The grids of an ion source lift out for cleaning, and the negative grid must reconnect by itself as they go back down. Please design the sprung contact that does this.

- It is carried on the upright rim of a live ring, 470 mm across, at a radial M4 thread.
- It lands on the pan head of a fixed stud, 8 mm across and 260 mm from the source's axis. The head lies 19.7 mm below the thread's centre; the ring's rim ends 16.2 mm above the head.
- It should press with a few newtons, built up over the last 4 mm of travel.
- On its way down it passes a notch 18 mm wide that reaches out to radius 269 mm.

It carries 0.2 A at -180 V in vacuum, at up to 400 °C, and stays 2 mm from earthed metal. The hot ring grows about 1.5 mm in radius. We need 40 a year.

The contact has to reach 25 mm out from the ring and still spring at 400 °C. I cut it from 0.5 mm sheet of nickel alloy 625, which keeps most of its strength at that heat, and bend it once to an L.

The upright lies on the ring's rim and has a 4.5 mm eye for an M4 screw. The level leg is 31 mm long, so it ends 6 mm past the stud's centre and covers the whole head. It is shown seated; free, it hangs 4 mm lower at the stud's centre, which is 5 mm at its tip.

Both legs flex, which keeps the force low: 4 × 207,000 × 0.125 / (25³/3 + 25² × 15) = 7 N. The stress is 7 × 25 / 0.5 = 350 MPa, close enough to yield that it may take some set when hot. Sheet of 1 mm would double that stress.

The 12 mm width leaves 3 mm on each side in the notch.

CAD program (OpenSCAD, mm):

```openscad
// Accelerator strap, as seated. The origin is on the ring's rim, level with the top of the stud's head;
// X points outward from the source's axis, Z up.

$fn = 96;

eps = 0.01;

CLEAR_M4 = 4.5;
WASHER_T = 0.8;
PAN_HEAD_M4_H = 3.1;
HUB_T = 18;
STUD_R = 260;
BALL_D = 8;
BALL_SEAT = 4.8;
GROOVE_DEPTH = 4.3;
BUSH_HEAD_H = 3;
SUPPORT_T = 8;
ACCEL_RING_D = 470;
SPACER_BALL_Z = GROOVE_DEPTH - HUB_T - BALL_D / 2;
ACCEL_RING_Z = SPACER_BALL_Z - sqrt(pow(BALL_D, 2) - pow(BALL_SEAT, 2)) / 2 - SUPPORT_T;
DECK_Z = -51;
STRAP_W = 12;
STRAP_T = 0.5;
STRAP_BEND = 1;
STRAP_END = 4;
STUD_Z = DECK_Z + BUSH_HEAD_H + WASHER_T;
STRAP_Z = STUD_Z + PAN_HEAD_M4_H;
CONTACT_H = 4.5;  // thread's centre above the ring's lowest edge, which is 1 mm below the foot of its rim

// Points on an arc about c, from angle a0 to a1
function arc(c, r, a0, a1, n = $fn / 4) =
    [for (i = [0:n]) let (a = a0 + (a1 - a0) * i / n) c + r * [cos(a), sin(a)]];

module make_strap(leg, rise, end, eye, width, t) {
    bend = [STRAP_BEND + t, STRAP_BEND + t];
    difference() {
        rotate([90, 0, 0])
            linear_extrude(height = width, center = true)
                polygon(concat(
                    arc(bend, STRAP_BEND + t, 180, 270),
                    [[leg, 0], [leg, t]],
                    arc(bend, STRAP_BEND, 270, 180),
                    [[t, rise + end], [0, rise + end]]
                ));
        translate([-eps, 0, rise])
            rotate([0, 90, 0])
                cylinder(d = eye, h = t + 2 * eps);
    }
}

make_strap(
    leg = STUD_R + (STRAP_W - ACCEL_RING_D) / 2,
    rise = ACCEL_RING_Z + CONTACT_H - STRAP_Z,
    end = STRAP_END,
    eye = CLEAR_M4,
    width = STRAP_W,
    t = STRAP_T
);
```
